- Job: the stretch of a transfer cart's side girder that passes a swivel unit and one end of a load beam.
- Datum: head end, lower edge. The web runs 2403 mm to the next joint and stands 585 mm high, under the deck. Both ends butt to 12 mm webs.
- A swivel axis lies at 504 mm along, 408 mm inside the web's inner face. Its wheels sweep a radius of 415 mm and reach 165 mm above the datum; they narrow towards the top. On uneven floors the unit tilts by 2 degrees, which moves them up to 67 mm higher and 5 mm further out.
- A trough floor, 430 wide and 15 thick, passes through, centred at 1229 mm, with its underside at 490 mm. The space above it stays open.
- Below the floor, a crane hook enters from outside: at least 300 wide and 130 high.
- A lower flange, 100 wide and 15 thick, is welded on, except near the swivel, from 14 to 994 mm.
- Loads: 80 kN shear; 40 kN m bending at the trough.
- 40 a year, painted indoors.

The wheels' corners sweep 7 mm past the inner face, and 12 with the unit tilted, so the web can't run straight through. I cut a notch 140 high, 860 wide below and 430 above, with 40 mm radii at the top. The wheels narrow with height: even tilted, they cross the inner face only up to about 115 mm, and pass inside the plate above the notch.

The trough slot is 430 wide from 490 up. Under it, the hook's window is 400 wide and 145 high, with 10 mm lower corners. That leaves 345 mm of web. At 12 mm thick, matching its neighbours, the shear there is 80,000 / (345 x 12) = 19 N/mm². The shear also bends this strip across the window: 80 kN x 200 mm over 238 cm³ gives 67 N/mm², without counting the flange. The 40 kN m adds 168 N/mm², which makes 235 and would bring the bare strip to its yield point, so it needs the flange. Together they have 348 cm³ at the window's lower edge, and 40 + 16 = 56 kN m gives 161 N/mm² at the end away from the swivel. At the other end the flange has only just begun, but the moment there is 40 - 16 = 24 kN m, or 101 N/mm² on the bare strip.

S235 is enough at these stresses: it yields at 235 N/mm², 1.46 times the highest. Laser cutting makes the outline and all openings in one pass, and the 2403 mm length fits a 3 m table.

The part in FreeCAD (millimetres):

```python
"""Swivel web."""

import math
import FreeCAD as App
import Part
from FreeCAD import Vector

LENGTH = 9800
SILL, WALL = 170, 600  # underside of the girders above the floor; their depth
PLATE = 12  # webs, ribs, cross members
FLANGE_T = 15
WEB_Z, WEB_H = SILL + FLANGE_T, WALL - FLANGE_T
END_T, END_OUT = 10, LENGTH / 2 - 10
END_IN = END_OUT - END_T
CASTOR_Y = -3400
AXLE_Y = 2670
WHEEL_D = 500
AXLE_Z = WHEEL_D / 2
BEAM_YS = (-2675, 3550)
TROUGH_W, TROUGH_Z = 430, SILL + 520
WINDOW_W, WINDOW_Z = 400, SILL + 360
TROUGH_WALLS = [y + way * (TROUGH_W + PLATE) / 2 for y in BEAM_YS for way in (-1, 1)]
HEAD_WALL = 2 * CASTOR_Y - TROUGH_WALLS[0]
SADDLE_RIB = 360  # ribs on each side of the drive axle
RIB_PITCH = (AXLE_Y - SADDLE_RIB - TROUGH_WALLS[1]) / 5
SPAN_YS = [TROUGH_WALLS[1] + k * RIB_PITCH for k in range(1, 5)]
WEB_SEAMS = [-END_IN, HEAD_WALL, SPAN_YS[0], SPAN_YS[-1], AXLE_Y + SADDLE_RIB, END_IN]  # butt welds behind ribs, for a 3 m table
NOTCH_TOP = 430
NOTCH_FOOT = 860
NOTCH_H = 140
SEAT, LINER_T = 160, 4  # from the drive axle to each foot of its boxes; the liner on that foot
SADDLE_SEAT = SEAT + LINER_T
SADDLE_T = 15
SADDLE_R = 25
SADDLE_BOLTS = (245, 315)
SPANNER_R = 60  # half-round cut-outs in the web, over the saddle bolts
APEX = AXLE_Z + SADDLE_SEAT * math.sqrt(2)
APEX_OUT = APEX + SADDLE_T * math.sqrt(2)
STOP_Y, STOP_Z = 4620, SILL + 480
BEZEL_SCREW = 100
CUP_W = 72
CUP_H = 78
SIDES = (-1, 1)


def prism(points):
    """A polygon in XY, one plate thick about z = 0."""
    corners = [Vector(x, y, -PLATE / 2) for x, y in points]
    face = Part.Face(Part.makePolygon(corners + corners[:1]))
    return face.extrude(Vector(0, 0, PLATE))


def round_corners(solid, radius, above=-math.inf):
    """Fillet the edges through the plate whose y is greater than above."""
    edges = [e for e in solid.Edges if abs(e.CenterOfMass.z) < 0.01 and e.CenterOfMass.y > above]
    return solid.makeFillet(radius, edges)


def opening(width, height, x, y):
    """A rectangular cutter, centred on x and standing on y."""
    return Part.makeBox(width, height, PLATE, Vector(x - width / 2, y, -PLATE / 2))


def drill(radius, x, y):
    return Part.makeCylinder(radius, PLATE, Vector(x, y, -PLATE / 2))


def saddle_notch():
    notch = prism([(-APEX_OUT, 0), (APEX_OUT, 0), (0, APEX_OUT)])
    notch = round_corners(notch, SADDLE_R + SADDLE_T, above=APEX_OUT - 0.01)
    down = (sum(SADDLE_BOLTS) / 2 + LINER_T + SADDLE_T) / math.sqrt(2)
    return notch.multiFuse([drill(SPANNER_R, side * down, APEX_OUT - down) for side in SIDES])


def swivel_notch():
    notch = prism([(-NOTCH_FOOT / 2, 0), (NOTCH_FOOT / 2, 0), (NOTCH_TOP / 2, NOTCH_H), (-NOTCH_TOP / 2, NOTCH_H)])
    return round_corners(notch, 40, above=NOTCH_H - 0.01)


def girder_web(start, end):
    """The web between two stations along the cart, with the openings that fall there."""
    within = lambda ys: [y - start for y in ys if start < y < end]
    web = Part.makeBox(end - start, WEB_H, PLATE, Vector(0, 0, -PLATE / 2))
    for x in within([AXLE_Y]):
        web = web.cut(saddle_notch().translated(Vector(x, -WEB_Z, 0)))
    for x in within([CASTOR_Y]):
        web = web.cut(swivel_notch().translated(Vector(x, 0, 0)))
    for x in within(BEAM_YS):
        web = web.cut(opening(TROUGH_W, WEB_H, x, TROUGH_Z - FLANGE_T - WEB_Z))
        web = web.cut(round_corners(opening(WINDOW_W, WEB_H, x, WINDOW_Z - WEB_Z), 10))  # lifting window
    for x in within([-STOP_Y, STOP_Y]):
        y = STOP_Z - WEB_Z
        web = web.cut(round_corners(opening(CUP_W + 6, CUP_H + 6, x, y - (CUP_H + 6) / 2), 4))
        for i in SIDES:
            for j in SIDES:
                web = web.cut(drill(5 / 2, x + i * BEZEL_SCREW / 2, y + j * BEZEL_SCREW / 2))  # M5
    return web.removeSplitter()


result = girder_web(*WEB_SEAMS[1:3])
Part.show(result)
```
